The arms of a spot welding gun carry the weld current and are bolted between earthed plates. This part keeps each bolt from touching the arm.

- Arm: 36 mm thick, with a 16 mm through hole for each bolt.
- Bolt: M12, tightened to 68 kN.
- On each face of the arm lies a 2 mm insulating sheet with a 12.5 mm hole, and an aluminium plate beyond it.
- The joint holds by friction between arm, sheets and plates. The full bolt force must reach the arm.
- Voltage about 10 V; the arm may reach 80 °C; cooling water may leak into the joint.
- Eight per gun, 1,600 a year.

This part only has to keep a gap; it must carry no clamping force. So it is 35.6 mm long, 0.4 mm less than the arm's thickness, and the sheets press on the arm and never on the sleeve.

The outside is 15.9 mm for an easy fit in the 16 mm hole. The bore is 13 mm, which clears the M12 bolt. That leaves a wall of 1.45 mm, ample for 10 V, so the wall is set by handling and turning.

It is turned from glass-cloth phenolic laminate, which keeps its shape at 80 °C and stands damp. Chamfers of 0.3 mm on the outside help it into the hole.

It needs no fixing: the sheets' 12.5 mm holes are smaller than its outside and shut it in.

CAD program (CadQuery, mm):

```python
"""Insulating sleeve."""

import cadquery as cq

TONGUE = 36
SLEEVE_D = 16

result = (
    cq.Workplane("XY")
    .circle((SLEEVE_D - 0.1) / 2)
    .extrude(TONGUE - 0.4)
    .edges("%CIRCLE")
    .chamfer(0.3)  # the sleeve has 0.3 outside and none in the bore
    .faces(">Z")
    .workplane(origin=(0, 0, 0))
    .hole(13)
)
```
